Trimming a small submarine needs loose weights in steps of about 90 g as weighed in sea water, 160 a year, that stack on two M5 studs 66 mm apart at either of two flooded stations. Taking the midpoint between the studs as datum, one station has a 36 mm camera there and two 13 mm columns centred 12 mm to each side and 54 mm below; the other has a 26 mm plug there, a 24 mm zinc 13 mm to one side and 34 mm up, and a 16 mm hexagonal vent 13.5 mm to the other side and 35 mm up, both of which must unscrew past the stack.

The weight must go round whatever stands between the studs, so it is a horseshoe. Its outside diameter is 96 mm: the columns' near sides lie 48.8 mm from the datum, which leaves 0.8 mm. A 40 mm slot clears the camera by 2 mm a side. Above it the mouth widens to 54 mm, because the zinc reaches 25 mm to the side and has to come out with the weights in place.

Stainless steel 316 needs no paint in sea water and is dense enough to keep the stack short. It can pit where the plates lie face to face and salt water stays between them, so the stack is rinsed in fresh water after each dive and looked over whenever the trim is changed. About 4,200 mm² x 3 mm is 12.6 cm³, or 12.6 x (7.95 - 1.025) = 87 g in water.

The flat outline and both 5.5 mm stud holes are laser-cut from 3 mm plate, without tooling. The slot's corners are rounded and its tips have 6 mm radii. Tumbling takes off the burr, and the piece is then passivated.

The part in build123d (millimetres):

```python
"""Trim weight."""

from build123d import *

CUTTER_R = 5.5  # inside corners of the slot and its mouth
TRIM_D, TRIM_SLOT, TRIM_MOUTH, TRIM_STUDS = 96, 40, 54, (-33, 33)
TRIM_T = 3
CLEAR = {3: 3.4, 4: 4.5, 5: 5.5}
DOWN, UP = (0, 0, -1), (0, 0, 1)


def frame(origin, z_dir, x_dir=None):
    return Location(Plane(origin=origin, x_dir=x_dir, z_dir=z_dir))


def plain(at, along, d, depth, sink=0):
    return {"at": list(at), "along": list(along), "d": d, "depth": depth} | ({"countersink": sink} if sink else {})


def drilled(holes):
    """What drill, tap and countersink take out."""
    cuts = []
    for hole in holes:
        r, deep = hole["d"] / 2, hole["depth"]
        side = [(r, 0)]
        if "tap" in hole:
            side = [(hole["tap"] / 2, 0), (hole["tap"] / 2, hole["tap_depth"]), (r, hole["tap_depth"])]
        if "countersink" in hole:
            side = [(hole["countersink"] / 2, 0), (r, hole["countersink"] / 2 - r)]
        if "seat" in hole:
            side = [(hole["seat"][0] / 2, 0), (hole["seat"][0] / 2, hole["seat"][1]), (side[0][0], hole["seat"][1]), *side[1:]]
        corners = [(0, -0.6), (side[0][0], -0.6), *side, (r, deep), (0, deep + 0.6 * r)]
        wire = Wire.make_polygon([(a, 0, b) for a, b in corners])
        cuts.append(frame(hole["at"], hole["along"]) * Solid.revolve(Face(wire), 360, Axis.Z).clean())
    return cuts


def horseshoe():
    """Goes round the camera, or round a module plug with the anode and vent above it."""
    with BuildSketch() as sketch:
        Circle(TRIM_D / 2)
        with Locations((0, (TRIM_D - TRIM_SLOT) / 2)):
            RectangleRounded(TRIM_SLOT, TRIM_D, CUTTER_R, mode=Mode.SUBTRACT)
        with Locations((0, (TRIM_D + TRIM_SLOT) / 2)):
            RectangleRounded(TRIM_MOUTH, TRIM_D, CUTTER_R, mode=Mode.SUBTRACT)
        fillet(sketch.vertices().group_by(Axis.Y)[-1], 6)
    return sketch.sketch


def stud_holes(thickness):
    return [plain((y, 0, thickness), DOWN, CLEAR[5], thickness + 1) for y in TRIM_STUDS]


thickness = TRIM_T

with BuildPart() as plate:
    extrude(horseshoe(), thickness, dir=UP)
    add(drilled(stud_holes(thickness)), mode=Mode.SUBTRACT)

result = plate.part
```
